Cables and air tubes pass down through the middle of a turning pedestal and its gear reducer. The reducer's hollow input shaft spins 50 times as fast as the pedestal, at up to 1,000 rpm, and must never touch them.

- Datum: a flat seat on the pedestal's adapter, facing up.
- Adapter: 24 mm bore, 11.5 mm long below the seat, and three M3 threads on a 32 mm circle. The room above the seat is 60 mm across.
- Hollow shaft: 21 mm bore, from 12.5 to 85.5 mm below the seat, coaxial.
- Lines: one of 7 mm and four of 4 mm. They turn with the pedestal, −90 to 180°, and rise and fall with it.
- The lines must not chafe where they leave the shaft.
- 12 a year.

The lines need a sleeve that turns with them, between them and the fast shaft. There are only 21 mm for everything. A tube of 20 mm outside leaves 0.5 mm of running gap all round, and a 1.25 mm wall leaves a 17.5 mm bore. The 7 mm cable and the four 4 mm lines fit in it side by side.

It reaches 94 mm below the seat, 8.5 past the end of the shaft, so the lines come out clear of anything that spins at speed.

With so small a gap, the tube must stand true. A 23.96 mm collar, 11 mm long, centres it in the adapter's bore, and a flange 40 mm across and 3 thick sets it square on the seat. Three M3 screws hold it.

Tube, collar and flange are turned from one 6061 bar, so they run true to each other, and the flange's holes are drilled in a jig. The bore's edges are rounded to 0.5 mm at both ends. On square ones the lines would chafe as they twist through 270°, even once deburred. The 1.25 mm wall has room for it: at the lower end, 0.45 mm stays flat between the rounding and the 0.3 mm bevel outside.

The model, in CadQuery:

```python
"""Cable tube. It turns with the pedestal and keeps the lines off the reducer's fast hollow shaft"""

import cadquery as cq

CLEAR = {3: 3.4, 4: 4.5, 5: 5.5, 6: 6.6, 8: 9}

TUBE_L, TUBE_FLANGE_T = 94, 3

part = (
    cq.Workplane("XZ")
    .polyline([(8.75, -TUBE_L), (9.7, -TUBE_L), (10, 0.3 - TUBE_L), (10, -11), (11.5, -11), (11.98, -10.5), (11.98, 0), (20, 0), (20, TUBE_FLANGE_T), (8.75, TUBE_FLANGE_T)])
    .close()
    .revolve(360, (0, 0, 0), (0, 1, 0))
    .edges("%CIRCLE")
    .edges(cq.selectors.RadiusNthSelector(0))
    .fillet(0.5)  # the bore's two ends, where the lines twist
)

TUBE_BOLTS = cq.Workplane("XY").polarArray(16, 0, 360, 3).circle(CLEAR[3] / 2).extrude(TUBE_FLANGE_T)

result = part.cut(TUBE_BOLTS)
```
